- Supports the lower end of the backrest in a walking exoskeleton. As the user is lifted from a seat, the pelvis presses the backrest to the rear with 1,150 N at hip height.
- Datum: the hip line in the machine's middle plane; y to the rear, z up.
- Behind: the back plate's front face at y = 230, present only above z = 105. M6 screws come through it at z = 122, 158 and 182, all in the middle plane.
- In front: the backrest's rear face at y = 114, upright up to z = 172. M5 screws come through it at z = -40, 45 and 130.
- To each side the hip covers swing to about 17 mm from the middle plane.
- Indoors, hidden behind cushions.
- 200 a year.

The gap between the hips is narrow, but there is plenty of depth, so the brace is a plate on edge: 12 mm of 6061-T6, laser-cut, drilled and tapped in its edges, and anodised. It leaves 11 mm to the hip covers on each side.

It hangs from the back plate like a bracket. Below z = 110 it is a tapering leg behind the backrest, 58 mm deep at the top and 20 mm at its foot, since the bending fades downward. At the top, 1,150 N x 110 mm = 127 Nm gives 127,000 / (12 x 58² / 6) = 19 MPa.

The load tries to tip the brace about its lower rear corner. The highest M6 then sees about 1,200 N, and its thread is 16 mm deep. The M5 threads are 14 mm deep. With 12 mm of plate, at least 3 mm stays on each side of every thread.

A window in the upper part saves weight.

The model, in CadQuery:

```python
"""Lumbar brace. Between the hip drives, it carries the backrest's foot, against which the pelvis presses as the user is lifted"""

import math
import cadquery as cq

PITCH = {3: 0.5, 4: 0.7, 5: 0.8, 6: 1, 8: 1.25, 10: 1.5}
CORE = {3: 2.5, 4: 3.3, 5: 4.2, 6: 5, 8: 6.8, 10: 8.5}
SPINE_Z = (110, 190)
BACK_Y = 230
BACK_Z = (194, 582)
REST_Y = 114
REST_BOTTOM = -68
REST_KINK = 172
BRACE_T, BRACE_ROOT_SCREWS, BRACE_SCREWS = 12, [(0, 122), (0, 158), (0, 182)], [(0, -40), (0, 45), (0, 130)]


def bore(d, mouth, end, at):
    """Rods along y, at points (x, z)."""
    return cq.Workplane("XZ", origin=(0, mouth, 0)).pushPoints(at).circle(d / 2).extrude(mouth - end)


def tap(body, m, mouth, end, at):
    """A blind thread, drilled three pitches deeper."""
    drilled = end + math.copysign(3 * PITCH[m], end - mouth)
    return body.cut(bore(m, mouth, end, at)).cut(bore(CORE[m], mouth, drilled, at))


low, foot, top = SPINE_Z[0], REST_BOTTOM + 14, REST_KINK - 10

part = (
    cq.Workplane("YZ")
    .polyline([
        (BACK_Y, low),
        (BACK_Y, BACK_Z[0]),
        (BACK_Y - 30, BACK_Z[0]),
        (REST_Y, top),
        (REST_Y, foot),
        (REST_Y + 20, foot),
        (REST_Y + 58, low),
    ])
    .close()
    .extrude(BRACE_T / 2, both=True)
)
for y, z, r in [(BACK_Y - 30, BACK_Z[0], 10), (REST_Y + 20, foot, 8), (REST_Y + 58, low, 30)]:
    part = part.edges(cq.selectors.NearestToPointSelector((0, y, z))).fillet(r)

window = (
    cq.Workplane("YZ")
    .polyline([
        (REST_Y + 24, low + 22),
        (BACK_Y - 28, low + 22),
        (BACK_Y - 28, top + 10),
        (REST_Y + 24, top - 12),
    ])
    .close()
    .extrude(BRACE_T, both=True)
    .edges("|X")
    .fillet(6)
)
part = part.cut(window)

part = tap(part, 6, BACK_Y, BACK_Y - 16, BRACE_ROOT_SCREWS)
part = tap(part, 5, REST_Y, REST_Y + 14, BRACE_SCREWS)

result = part
```
